- In a laboratory balance, electronics giving off about 3 W stand in a tower above the weighing cell's housing. Cables pass down through a slot between the two. This part closes the slot around them, so that warm air does not drift onto the cell.
- Slot: 104.6 x 8.6 mm at its top, in a flat, powder-coated aluminium surface that is reached through the tower's open back.
- Cables: four, each 3 mm across, on the slot's long centreline at -40, -10, +34 and +44 mm from its middle. They are already in place when the slot is closed.
- Load: only the slight pull of the cables.
- Room air at 10 to 30 °C.
- Quantity: 3,000 a year.

What has to be stopped is a slow drift of warm air, not pressure, so soft foam is enough. It also gives way to cables that do not stand quite square. I die-cut it from adhesive-backed sheet 3 mm thick; the outline is plain, and no screws are needed.

The piece measures 114 x 18 mm. That laps the slot by about 5 mm all round, which gives the adhesive a continuous border on the painted surface. The corners have a 2 mm radius.

Four 3 mm holes lie on the centreline at the cables' places. They are as wide as the cables, so the foam touches them all round without squeezing them. Since the cables are already there, the fitter makes a knife cut from each hole to the edge, lays them in and presses the foam down.

The part in build123d (millimetres):

```python
"""Plinth seal."""

from build123d import *

LOOMS = {"display": (-40, -40), "cell": (14, -10), "motor": (44, 34), "park": (57, 44)}  # x of each cable's plug on the circuit board (not used here), and of its way down through the slot
LOOM_D = 3
LOOM_SLOT = (104, 8)
SEAL_T = 3
SEAL_LAP = 5
slot = LOOM_SLOT
holes = [x for _, x in LOOMS.values()]

with BuildPart() as seal:
    with BuildSketch():
        RectangleRounded(slot[0] + 2 * SEAL_LAP, slot[1] + 2 * SEAL_LAP, 2)
        with Locations([(x, 0) for x in holes]):
            Circle(LOOM_D / 2, mode=Mode.SUBTRACT)
    extrude(amount=SEAL_T)

result = seal.part
```
